A tilting cylinder should click upright and stay there until someone pulls its rim. We need the catch, one on each side, 6,000 a year.

It lives inside a steel bracket on the cylinder and acts on a fixed stud head of 16 mm diameter. From the stud's axis, with the cylinder upright (y to the rear, z up):
- The bracket has a flat, forward-facing inner face at y = 20, from z = -32 to 16. It is flat for 6.8 mm of its width, from 4.5 to 11.3 mm inside the frame's face. Fix the catch there.
- The stud head reaches 10 mm in from the frame's face.
- The cylinder's round wall comes closest at y = 0, 11 mm in from the frame's face.
- A front wall stands at y = -20; below the stud there is free room to z = -25.

The head enters from the front, moving to the rear, and leaves the same way. Pulling the rim, 179 mm above the pivot, should take 10 to 20 N in all; the catches sit 149 mm above the pivot. It gets wet daily.

A single leaf does it: 301 stainless strip, full hard, 0.8 x 6 mm, cut and formed. The 6 mm width fits the bracket's 6.8 mm flat. It must sit from 4.5 to 10.5 mm inside the frame's face, which leaves 0.5 mm to the cylinder's wall.

The leaf lies against the rear face, where it is spot-welded, turns forward under the stud at z = -10 and, free of the head, rises at 32 degrees, so that it presses on the head from below and in front. A hump there holds the head back. Beyond it the tip slopes down at 23 degrees, so the entering head pushes the leaf aside by itself. The tip ends short of the front wall.

The hump's top is at z = -5.2 and the head's underside at -8, so the leaf gives about 2.8 mm. As a 26 mm cantilever that is 1.5 x 0.8 x 2.8 / 26² = 0.50 % strain, around 960 MPa before the give of the first bend eases it. Only hard strip springs back from that. Bends have a 3.2 mm inside radius, four thicknesses, so that it does not crack.

With 90 degrees at the first bend, the leaf would only touch the head and be too weak. The rounded bend gives too, which leaves 6.7 N per mm at the hump, and the pull would peak where the leaf has given 1.3 mm and the slope is still 18 degrees. With friction of 0.1 to 0.3, both catches together would then take 7 to 10 N at the rim, up to 3 N short of the 10 N.

So the first bend is closed by 2 degrees, to 88 degrees between leg and leaf, and the leaf presses on the head. That adds 0.9 mm at the hump and brings 11 to 17 N at the rim. The low end, with friction of 0.1 (5.7 degrees), comes where the leaf has given 1.96 mm and the slope is 22 degrees: 2 x 6.7 x 1.96 x tan 27.7° x 149 / 179 = 11 N. The hump gives 2.8 mm under 19 N, which at 26 mm puts 490 N mm on the first bend. That is around 770 MPa, and 830 MPa on the inside of the curve, still below the 965 MPa yield of full hard strip. The plain cantilever sum would say 960 MPa, but it leaves out the give of the bend. Force and life are still to be tested.

The part in CadQuery (millimetres):

```python
"""Catch spring."""

from math import cos, radians, sin
import cadquery as cq

BRACKET_T = 2
BRACKET_W = 44
STUD_HEAD = 16
LEAF_T, LEAF_W, LEAF_R, LEAF_TOP, LEAF_Z = 0.8, 6, 3.2, 6, -10  # catch springs
LEAF_RISE = 30
LEAF_LEAD = 25
LEAF_PAST = 2.5
LEAF_TIP = 11
LEAF_FREE = 2  # degrees that the first bend is closed by, so that the leaf presses on the head


def polar(r, angle):
    return r * cos(radians(angle)), r * sin(radians(angle))


def leaf_line():
    """Corners (y, z) of the catch spring's middle line, about the upper stud: down the bracket's rear leg, forward under the head, and over a hump in front of it."""
    leg = BRACKET_W / 2 - BRACKET_T - LEAF_T / 2
    touch, rise = cq.Vector(*polar((STUD_HEAD + LEAF_T) / 2, 270 - LEAF_RISE)), cq.Vector(*polar(1, 180 - LEAF_RISE))
    knee, crest = touch + rise * ((LEAF_Z - touch.y) / rise.y), touch + rise * LEAF_PAST
    tip = crest - cq.Vector(*polar(LEAF_TIP, LEAF_LEAD))
    # So far the leaf just touches the head; free of it, all beyond the first bend is turned up
    bend = cq.Vector(leg, LEAF_Z)
    along, up = cq.Vector(*polar(1, -LEAF_FREE)), cq.Vector(*polar(1, 90 - LEAF_FREE))
    free = [bend + along * (p.x - leg) + up * (p.y - LEAF_Z) for p in (knee, crest, tip)]
    return [cq.Vector(leg, LEAF_TOP), bend, *free]


def beside(line, distance):
    """Corners (y, z) of a line that runs at a distance to the left of another."""
    normals = [cq.Vector(0, 0, 1).cross((b - a).normalized()) for a, b in zip(line, line[1:])]
    points = []
    for point, n, m in zip(line, normals[:1] + normals, normals + normals[-1:]):
        moved = point + (n + m) * (distance / (1 + n.dot(m)))
        points.append((moved.x, moved.y))
    return points


def at(corners):
    """Picks the edges across the leaf at corners (y, z)."""
    return lambda e: any((e.Center() - cq.Vector(0, y, z)).Length < 1e-3 for y, z in corners)


left, right = beside(leaf_line(), LEAF_T / 2), beside(leaf_line(), -LEAF_T / 2)

# The first two bends turn right, the hump turns left
inside = [right[1], right[2], left[3]]
outside = [left[1], left[2], right[3]]

leaf = (
    cq.Workplane("YZ")
    .polyline(left + right[::-1])
    .close()
    .extrude(LEAF_W / 2, both=True)
)
leaf = leaf.edges("|X").filter(at(inside)).fillet(LEAF_R)
leaf = leaf.edges("|X").filter(at(outside)).fillet(LEAF_R + LEAF_T)

result = leaf
```
